Each end of a roller module, in a small concrete-roughening robot, needs a plate that carries roller, drive shaft and frame. Positions are in mm from the roller's axis: horizontal, then up.
- (0, 0): a bearing housing with a 34 mm spigot, a 50 mm flange and three M3 screws on a 20.5 mm radius, at 90, 210 and 330 degrees.
- (0, 109.4): a flanged ball bearing, 16 mm outside, 3.9 mm long under its flange.
- (0, 70) and (-64, 23): ends of two 20 x 20 mm bars with 6.2 mm slots and M5 core threads. They must not twist.
- (-24, 53.5): the M4 screw of a belt tensioner.
- (0, 85), (0, 38), (-40, 2), (-52, 38): M3 screws of a belt cover, which seals on the plate's rim.
- Loads: 35 N from the roller, and 110 N of belt pull between the two axes.
- Splashes of wet cement.
- 40 a year, half of them left-handed in use.

Belt and bearings need true centres, and the bars need to be held square. A 5 mm plate of 6061 does this. It takes the whole 3.9 mm of the shaft bearing and gives the M3 screws 5 mm of thread. Under the belt's 110 N, the pressure in that 16 mm seat is only about 2 MPa.

The blank is cut by laser, which needs no tool for 40 a year. Both seats and all holes are then made in one set-up, so that the belt's centres are true. Wet cement eats bare aluminium, so the plate is painted last, with seats and holes masked to keep their fits and threads.

Every hole goes right through, and both seats are chamfered on both faces. One plate therefore serves left and right.

A single M5 screw would let a bar twist, so two 6 mm dowels beside each screw, 8.5 mm from it, lie in opposite slots of the bar. The outline is three rounds of 29, 18 and 15 mm radius joined by tangents, a simple rim for the cover to seal on. The largest leaves 4 mm round the housing's flange.

The part in CadQuery (millimetres):

```python
"""Side plate."""

import math
import cadquery as cq

CLEAR = {3: 3.4, 4: 4.5, 5: 5.5, 8: 9}
SEAT_LEAD = 0.3
PRESS, BEARING_PRESS = 0.02, 0.01  # interference of dowels and of bearings
AXLE = 50
CENTRES = 109.4
IDLER_AT = (-24, 50)
IDLER_OFFSET = 3.5
IDLER_SCREW = (IDLER_AT[0], IDLER_AT[1] + IDLER_OFFSET)
BAR = 20
DECK = 130  # top of the crossbars
CROSSBAR_AT = (0, DECK - BAR / 2 - AXLE)
LOW_BAR_AT = (-64, 23)
DOWEL_D = 6
DOWEL_R = 8.5
PLATE_T = 5
SIDE_OUTLINE = [((0, 0), 29), ((0, CENTRES), 18), (LOW_BAR_AT, 15)]
COVER_POSTS = [(0, 85), (0, 38), (-40, 2), (-52, 38)]
HOUSING_D = 34
HOUSING_SCREW_R = 20.5
SHAFT_D = 8
SHAFT_BEARING = (SHAFT_D, 16, 5, 10.6)  # F688


def polar(r, angle):
    return r * math.cos(math.radians(angle)), r * math.sin(math.radians(angle))


def tangents(rounds):
    """The straights from each (centre, radius) to the next: start and end. A negative radius lies outside the loop."""
    runs = []
    for (a, ra), (b, rb) in zip(rounds, rounds[1:] + rounds[:1]):
        way = math.degrees(math.atan2(b[1] - a[1], b[0] - a[0]) - math.acos((ra - rb) / math.dist(a, b)))
        (ax, ay), (bx, by) = polar(ra, way), polar(rb, way)
        runs.append(((a[0] + ax, a[1] + ay), (b[0] + bx, b[1] + by)))
    return runs


def side_outline():
    """Three rounds and their tangents: the shape of side plate, gasket and cover."""
    runs = tangents(SIDE_OUTLINE)
    outline = cq.Workplane("XY").moveTo(*runs[0][0])
    for (_, end), following in zip(runs, runs[1:] + runs[:1]):
        outline = outline.lineTo(*end).tangentArcPoint(following[0], relative=False)
    return outline.close()


SIDE_SEATS = [((0, 0), HOUSING_D), ((0, CENTRES), SHAFT_BEARING[1] - BEARING_PRESS)]
HOUSING_TAPS = [polar(HOUSING_SCREW_R, a) for a in (90, 210, 330)]
CROSSBAR_DOWELS = [(CROSSBAR_AT[0], CROSSBAR_AT[1] + u * DOWEL_R) for u in (-1, 1)]
LOW_BAR_DOWELS = [(LOW_BAR_AT[0] + u * DOWEL_R, LOW_BAR_AT[1]) for u in (-1, 1)]

plate = side_outline().extrude(PLATE_T)
for at, d in SIDE_SEATS:
    plate = plate.faces(">Z").workplane(origin=(0, 0, PLATE_T)).pushPoints([at]).hole(d)
plate = plate.edges("%CIRCLE").filter(lambda e: e.IsClosed()).chamfer(SEAT_LEAD)

plate = (
    plate.faces(">Z")
    .workplane(origin=(0, 0, PLATE_T))
    .pushPoints([CROSSBAR_AT, LOW_BAR_AT])
    .hole(CLEAR[5])
    .faces(">Z")
    .workplane(origin=(0, 0, PLATE_T))
    .pushPoints(CROSSBAR_DOWELS + LOW_BAR_DOWELS)
    .hole(DOWEL_D - PRESS)
    .faces(">Z")
    .workplane(origin=(0, 0, PLATE_T))
    .pushPoints([IDLER_SCREW])
    .hole(4)
    .faces(">Z")
    .workplane(origin=(0, 0, PLATE_T))
    .pushPoints(COVER_POSTS + HOUSING_TAPS)
    .hole(3)
)

result = plate
```
